A clamp's hand lever ends in a flat steel tang, 8 mm wide, 3 mm thick and 47 mm long, starting at a 14 mm wide shoulder. We need the grip that goes over it.

Workers in welding gloves pull it across the tang's width with up to 70 N, about 47 mm from the shoulder. It must be easy to find by eye on a grey fixture, must not soften or melt when weld spatter lands on it, and must stay on the tang for the clamp's life. Plan for 1,500 a year.

Spatter rules out ordinary thermoplastics, which melt. Phenolic is a thermoset: it chars a little on the surface and keeps its shape. It is pressed in red, so the colour cannot chip off.

The grip is a cone that widens from 14.8 mm at the shoulder into a ball of 22.6 mm diameter, which keeps a glove from slipping off the end. The ball's centre is 47 mm out, level with the tang's tip, so the steel carries the pull: 70 N x 47 mm on 8 by 3 mm is 103 MPa.

The socket is 48 mm deep. It leaves a thin glue line at the tip and widens by half a degree a side towards the mouth, so the slide that forms it can draw out. Just inside the rounded mouth, about 2.5 mm of phenolic remains round its corners. Each side has a shallow sunk name panel, which faces the mould's opening direction.

The part in build123d (millimetres):

```python
"""Knob."""

from math import atan2, cos, degrees, radians, sin, sqrt, tan
from build123d import *

def heading(a, b):
    return degrees(atan2(b[1] - a[1], b[0] - a[0]))


HANDLE_T = 3
TANG_W, TANG_L = 8, 47
KNOB_R, KNOB_L, KNOB_NECK_R, KNOB_CONE_R = 11.3, 47, 7.4, 10.4
PANEL_Z, PANEL_W, PANEL_FLOOR = (3, 39), (7, 9), (6.1, 8.7)


def outline(corners, plane=Plane.XY):
    """A polygon; a corner (x, y, r) is rounded."""
    with BuildSketch(plane) as sketch:
        turn = sum(a[0] * b[1] - a[1] * b[0] for a, b in zip(corners, [*corners[1:], corners[0]]))
        Polygon(*[c[:2] for c in (corners if turn > 0 else corners[::-1])], align=None)
        for x, y, r in (c for c in corners if len(c) == 3):
            fillet(sketch.vertices().sort_by_distance((x, y, 0))[0], r)
    return sketch.sketch


def level(z):
    return Plane.XY.offset(z)


def knob_socket(beyond=0):
    """The tang's room, with a glue line and half a degree of draft"""
    depth = TANG_L + 1
    with BuildPart() as socket:
        for z in (-beyond, depth):
            gap = 0.1 + 2 * (depth - z) * tan(radians(0.5))
            with BuildSketch(level(z)):
                Rectangle(TANG_W + gap, HANDLE_T + gap)
        loft()
    return socket.part


def knob_body():
    waist = KNOB_L - sqrt(KNOB_R**2 - KNOB_CONE_R**2)
    rise = heading((PANEL_Z[0], PANEL_FLOOR[0]), (PANEL_Z[1], PANEL_FLOOR[1]))
    length = PANEL_Z[1] - PANEL_Z[0]
    with BuildPart() as knob:
        with BuildSketch(Plane.XZ) as section:
            with BuildLine():
                Polyline((0, KNOB_L + KNOB_R), (0, 0), (KNOB_NECK_R, 0), (KNOB_CONE_R, waist))
                ThreePointArc((KNOB_CONE_R, waist), (KNOB_R, KNOB_L), (0, KNOB_L + KNOB_R))
            make_face()
            fillet(section.vertices().sort_by_distance((KNOB_NECK_R, 0, 0))[0], 1)
        revolve(axis=Axis.Z)
        for side in (1, -1):  # a sunk name panel on each side
            floor = Plane((0, side * PANEL_FLOOR[0], PANEL_Z[0]), x_dir=(-side, 0, 0), z_dir=(0, side * cos(radians(rise)), -sin(radians(rise))))
            panel = outline([(-PANEL_W[0] / 2, 0, 1), (PANEL_W[0] / 2, 0, 1), (PANEL_W[1] / 2, length, 1), (-PANEL_W[1] / 2, length, 1)], floor)
            extrude(panel, 4, dir=(0, side, 0), mode=Mode.SUBTRACT)
    return knob.part


with BuildPart() as knob:
    add(knob_body())
    add(knob_socket(), mode=Mode.SUBTRACT)

result = knob.part
```
